Two aluminium spine rails lie on the cross tubes of a welded stainless cart frame. They must be removable, yet must not lift. This part ties a rail down where it crosses a tube.

- The cross tube is 40 mm square, and the part is welded to its upright side.
- The rail's underside is level with the tube's top. A T-slot 8.2 mm wide runs along its middle and takes M8 slot nuts, 20 mm long.
- The M8 screw goes in from below.
- The rail runs on for 50 mm beyond the tube's side.
- Upward pull if a tyre goes flat: about 0.8 kN at each crossing.
- Used outdoors, 80 a year.

One face has to lie against the tube and another under the rail, which is an angle. I saw it from 40 x 40 x 4 mm stainless angle, 40 mm long. One leg covers the tube's whole side for the weld, and the other lies flush under the rail and stays inside the 50 mm that the rail offers.

A 9 mm hole takes the M8 screw, 24 mm from the heel. That gives the screw head and a key room beside the upright leg.

The pull bends the flat leg where it meets the upright one, 20 mm from the screw: 800 N x 20 mm / 107 mm³ = 150 MPa. That is under the yield of 304, about 210 MPa, for a load that comes only with a flat tyre. In normal running the rail rests on the tube and the lug merely keeps it there. 304 welds to the frame without a change of material.

CAD program (OpenSCAD, mm):

```openscad
// Rail lug, drawn upside down: its face at z = 0 lies under the rail, and its face at y = 0 against the tube.

$fn = 96;

CLEAR_8 = 9;  // ISO 273 medium
ANGLE_T = 4;
LUG = 40;
LUG_HOLE = 24;
leg = LUG;
length = LUG;
hole_at = LUG_HOLE;
eps = 0.01;

module angle() {
    difference() {
        rotate([90, 0, 90])
            linear_extrude(height = length, center = true)
                polygon([[0, 0], [leg, 0], [leg, ANGLE_T], [ANGLE_T, ANGLE_T], [ANGLE_T, leg], [0, leg]]);
        translate([0, hole_at, -eps])
            cylinder(h = ANGLE_T + 2 * eps, d = CLEAR_8);
    }
}

angle();
```
